- Purpose: carry the rotary shaft seal at the nose of a servo motor, and come off from the front so that the seal can be changed.
- Datum: the flat seat in the motor's front shield; forward is away from the motor.
- Seat: lies in a recess Ø64.5, whose rim ends 6.5 forward. Nothing may pass that rim.
- Centring: a bore Ø38 in the seat, 2.3 deep.
- Screws: three M2.5 x 6 pan heads, Ø5, evenly spaced on Ø57.
- Shaft: a ground track Ø19.9, turning at up to 6000 rpm. Forward of it a key stands 12 from the axis; it is taken out before the cover comes off.
- Bought seals: lip seal 20 x 32 x 5, entered from the rear, and an O-ring 41 x 2 against the seat.
- Surroundings: oil and water jets from the front, IP65.
- Quantity: 30,000 a year.

Two seals have to fit in little depth, one round the shaft and one against the seat. A380 is die-cast to shape, the fits are turned, and the outside is painted.

The rim is only 1.5 mm thick, enough under three small screws. It could not hold the O-ring's 1.6 mm groove, so the middle rises by 3 mm as a Ø48 crown. That leaves 2.9 mm over the groove and gives the lip seal its length. The groove squeezes the 2 mm cord by 0.4.

The lip seal presses into Ø32, up to a 1.2 mm lip with a Ø22 hole. The lip stops the seal from moving forward and clears the shaft by about 1 mm. A Ø37.94 spigot, 2 mm long, centres the cover in the Ø38 bore with 0.06 of play. The crown ends 4.5 mm forward of the seat, 2 mm inside the recess's rim.

The part in CadQuery (millimetres):

```python
"""Seal cover. z = 0 lies on the seat, and z rises to the rear: forward is -z."""

import math
import cadquery as cq

CAST_DRAFT = 1.5
LEAD_IN = 0.5
COVER_D = 63
COVER_T = 1.5
CROWN_D = 48
CROWN_H = 3
CROWN_R = 1.2
COVER_PCD = 57
COVER_HOLE = 2.9
COVER_SPIGOT_D = 38
COVER_LIP = 1.2
COVER_BORE = 22
SEAL_OD = 32  # lip seal 20 x 32 x 5
SEAL_W = 5
COVER_RING = (41, 2)  # O-ring
COVER_GLAND = (2.7, 1.6)


def section(points):
    """Half a section, as (radius, z), to be revolved about the axis."""
    return cq.Workplane("XZ").polyline(points).close()


CROWN_Z = -COVER_T - CROWN_H
SEAL_Z = CROWN_Z + COVER_LIP
COVER_END_Z = SEAL_Z + SEAL_W + 0.3
COVER_SPIGOT_R = (COVER_SPIGOT_D - 0.06) / 2


def cover_gland():
    middle, width = sum(COVER_RING), COVER_GLAND[0]
    inner, outer = (middle - width) / 2, (middle + width) / 2
    depth = COVER_GLAND[1]
    draft = depth * math.tan(math.radians(CAST_DRAFT))
    return section([
        (inner, -depth), (outer, -depth), (outer + draft, 0), (inner - draft, 0),
    ]).revolve(360, (0, 0, 0), (0, 1, 0))


spigot_r, crown = COVER_SPIGOT_R, CROWN_D / 2
cover = section([
    (COVER_BORE / 2, CROWN_Z), (crown - 0.3, CROWN_Z), (crown, -COVER_T), (COVER_D / 2 - 0.1, -COVER_T), (COVER_D / 2, 0),
    (spigot_r, 0), (spigot_r, COVER_END_Z - LEAD_IN), (spigot_r - LEAD_IN, COVER_END_Z),
    (SEAL_OD / 2 + 0.3, COVER_END_Z), (SEAL_OD / 2, COVER_END_Z - LEAD_IN), (SEAL_OD / 2, SEAL_Z), (COVER_BORE / 2, SEAL_Z),
]).revolve(360, (0, 0, 0), (0, 1, 0))
cover = (
    cover.edges("%CIRCLE").filter(lambda e: abs(e.radius() - crown + 0.3) < 0.01).fillet(CROWN_R)
    .edges("%CIRCLE").filter(lambda e: abs(e.radius() - crown) < 0.01).fillet(0.8)
)
cover = cover.cut(cover_gland())

screws = (
    cq.Workplane("XY")
    .polarArray(COVER_PCD / 2, 90, 360, 3)
    .circle(COVER_HOLE / 2)
    .extrude(-COVER_T)
)

result = cover.cut(screws)
```
